In a turbomolecular pump, fixed vanes pass gas from one row of rotor blades to the next. We need the two lowest rows, where compression counts more than speed. The rotor is already in place, so each row goes in as two halves: 1,200 a year.

Take the part's underside as zero. The rotor row below ends at −1.2 mm and the next starts at +4.8 mm. Keep 1.2 mm from both. Between them the rotor is 124 mm thick. Its blades reach from 134 to 182 mm, slope 26° to 19°, and turn anticlockwise from above, upper edges leading.

Spacer rings of 184 mm bore grip the edge from both sides with 40 kN; the upper one's 187.3 mm lip locates it. Their height is cut to suit your part's thickness. It works in high vacuum at up to 100 °C.

At 1,200 halves a year a press tool pays, so each half is stamped from 0.8 mm sheet: the vanes are lanced and bent up, then the half ring is blanked. 5052-H32 is ductile enough for the bends, whose inside radius equals the sheet's thickness.

There are 28 vanes in each half, at 20°, near the rotor blades' slope but leaning the other way. This flat angle serves compression and keeps the part 3.4 mm tall, with 1.2 mm free below and 1.4 mm above. Each vane hangs on a spoke that widens from 1.2 to 2.4 mm towards the held edge.

A 3.5 mm rim ties the spokes' inner ends together. Its bore clears the rotor by 1.5 mm.

The outside is 187.2 mm, so the lip lets each half move outwards by only 0.05 mm. The spacers press on a band 1.6 mm wide, at 40,000 / 933 = 43 MPa. The halves are drawn 0.3 mm apart, so they never jam. Until they are gripped, one can slip 0.3 + 0.05 = 0.35 mm towards the other, which still leaves 1.15 mm to the rotor.

The part in CadQuery (millimetres):

```python
"""Lower stator."""

from math import radians, tan
import cadquery as cq

ROOT, VANES, ANGLE = 134, 28, 20
ROTOR_D = 182
STATOR_D, STATOR_T, STATOR_RIM, SPOKES, LANCE_PLAY, VANE_ARC, SPLIT, BEND_K = 187.2, 0.8, 3.5, (1.2, 2.4), 0.05, 178, 0.3, 0.38


def vane_window(root, vanes):
    """The inner and outer end, as (x, width), of the window beside a spoke whose edge lies along x."""
    return [(d / 2, d / 2 * tan(radians(VANE_ARC / vanes)) - spoke) for d, spoke in zip((root, ROTOR_D), SPOKES)]


def spoke_angles(vanes):
    return [(k + 1) * VANE_ARC / vanes for k in range(vanes)]


def bend_allowance(angle):
    return radians(angle) * (1 + BEND_K) * STATOR_T


def stator_blank(root):
    half = cq.Workplane("XY", origin=(0, SPLIT / 2, 0)).box(2 * STATOR_D, STATOR_D, STATOR_T, centered=(True, False, False))
    return (
        cq.Workplane("XY")
        .circle(STATOR_D / 2)
        .circle(root / 2 - STATOR_RIM)
        .extrude(STATOR_T)
        .intersect(half)
    )


(x0, w0), (x1, w1) = vane_window(ROOT, VANES)
hinge, short = 2 * STATOR_T, bend_allowance(ANGLE)
start, end = x0 + LANCE_PLAY, x1 - LANCE_PLAY
bend = (
    cq.Workplane("XZ")
    .moveTo((start + end) / 2, STATOR_T / 2)
    .rect(end - start, STATOR_T)
    .revolve(ANGLE, (0, hinge), (-1, hinge))
)
blade = (
    cq.Workplane("XY")
    .polyline([(start, 0), (start, short - w0), (end, short - w1), (end, 0)])
    .close()
    .extrude(STATOR_T)
    .rotate((0, 0, hinge), (-1, 0, hinge), ANGLE)
)
vane = bend.union(blade)
window = (
    cq.Workplane("XY")
    .polyline([(x0, 0), (x0, -w0), (x1, -w1), (x1, 0)])
    .close()
    .extrude(STATOR_T)
)

stator = stator_blank(ROOT)
for angle in spoke_angles(VANES):
    stator = stator.cut(window.rotate((0, 0, 0), (0, 0, 1), angle))
    stator = stator.union(vane.rotate((0, 0, 0), (0, 0, 1), angle))

result = stator
```
